A drone's compass has to stand well away from the power leads below the electronics deck. From the deck's top and centre, this support is fixed by two M3 screws at (0, ±38), each in a gap 16.6 mm wide between sockets, and spans a flight controller 38 mm square and 16 mm high. It carries a satellite receiver with compass, 44 mm across, 12 mm high and 22 g, level on top, a flat 13 × 5 × 24 mm radio, and a 14 × 18 mm desiccant canister that is changed by hand. A dome limits the room to a sphere of 70 mm radius, centred 18 mm up. Twelve a year.

Height is what protects the compass, so the receiver sits as high as the dome sensibly allows. Its seat is 68 mm up, and the receiver's top edge then keeps at least 4 mm to the sphere.

An arch reaches that height without touching the flight controller: its 5 mm legs stand 47 mm apart, 4.5 mm clear on each side. They are 12 mm wide, so the feet fit between the sockets, and the 3 mm feet are screwed from above. A shallow round cup centres the receiver, and the flat outside of one leg takes the radio.

The canister snaps into a clasp with 1.4 mm springy arms under the arch, between two ledges, so it changes without tools. PA12 is non-magnetic and tough enough for the clasp, and sintering makes arch, cup and clasp in one piece.

The part in CadQuery (millimetres):

```python
"""Receiver stand. An arch over the flight controller that lifts the compass away from the power leads; its feet are screwed from above."""

import cadquery as cq

M3_CLEAR = 3.4
PRINT_PLAY = 0.6                                # across a printed pocket
GUSSET_T = 4
BOSS_D = 9
PHASE_Y = 38
STAND_Y, STAND_H, LEG_W, LEG_T, STAND_T = 26, 68, 12, 5, 3
GPS_D = 44
DRYER_D, DRYER_L, DRYER_Z, DRYER_Y = 14, 18, 44, 14   # desiccant
CLASP_T, CLASP_H, CLASP_BARB = 1.4, 10, 0.5
UP = (True, True, False)

STAND_FEET = [(0, s * PHASE_Y) for s in (-1, 1)]

opening = (
    cq.Workplane("XY")
    .box(2 * LEG_W, 2 * STAND_Y - LEG_T, STAND_H, centered=UP)
    .edges("|X and >Z").fillet(6)
    .translate((0, 0, -STAND_T))
)
stand = (
    cq.Workplane("XY")
    .box(LEG_W, 2 * STAND_Y + LEG_T, STAND_H, centered=UP)
    .union(cq.Workplane("XY").box(LEG_W, 2 * PHASE_Y + BOSS_D, STAND_T, centered=UP))
    .edges("|X and >Z").fillet(6)
    .edges("|X")
    .edges(cq.selectors.BoxSelector(
        (-LEG_W, -STAND_Y - LEG_T, STAND_T - 1), (LEG_W, STAND_Y + LEG_T, STAND_T + 1)))
    .fillet(4)
    .cut(opening)
)

gps_seat = (
    cq.Workplane("XY", origin=(0, 0, STAND_H - 1.5))
    .circle(GPS_D / 2 + 1.5)
    .extrude(STAND_T + 1.5)
)
stand = (
    stand.union(gps_seat)
    .faces(">Z").workplane(origin=(0, 0, 0))
    .hole(GPS_D + PRINT_PLAY, STAND_T)
    .faces(">Z").edges(cq.selectors.RadiusNthSelector(0)).chamfer(0.3)
)

# The desiccant snaps into a clasp under the arch, between two ledges
reach = STAND_Y - DRYER_Y
clasp = (
    cq.Sketch()
    .circle(DRYER_D / 2 + CLASP_T)
    .push([(0, reach / 2)]).rect(GUSSET_T, reach)
    .reset()
    .circle(DRYER_D / 2 + 0.05, mode="s")
    .push([(0, -DRYER_D / 2)]).rect(DRYER_D - 2 * CLASP_BARB, DRYER_D, mode="s")
    .reset()
    .push([(0, -DRYER_D / 3 - DRYER_D / 2)]).rect(2 * DRYER_D, DRYER_D, mode="s")
    .reset()
)
stand = stand.union(
    cq.Workplane("XY", origin=(0, DRYER_Y, DRYER_Z))
    .placeSketch(clasp)
    .extrude(CLASP_H / 2, both=True)
)
for s in (-1, 1):
    ledge_z = DRYER_Z + s * (DRYER_L + PRINT_PLAY + CLASP_T) / 2
    stand = stand.union(
        cq.Workplane("XY", origin=(0, DRYER_Y, ledge_z))
        .box(2 * GUSSET_T, reach, CLASP_T, centered=(True, False, True))
    )

result = (
    stand.faces("<Z").workplane(origin=(0, 0, 0))
    .pushPoints(STAND_FEET)
    .hole(M3_CLEAR)
)
```
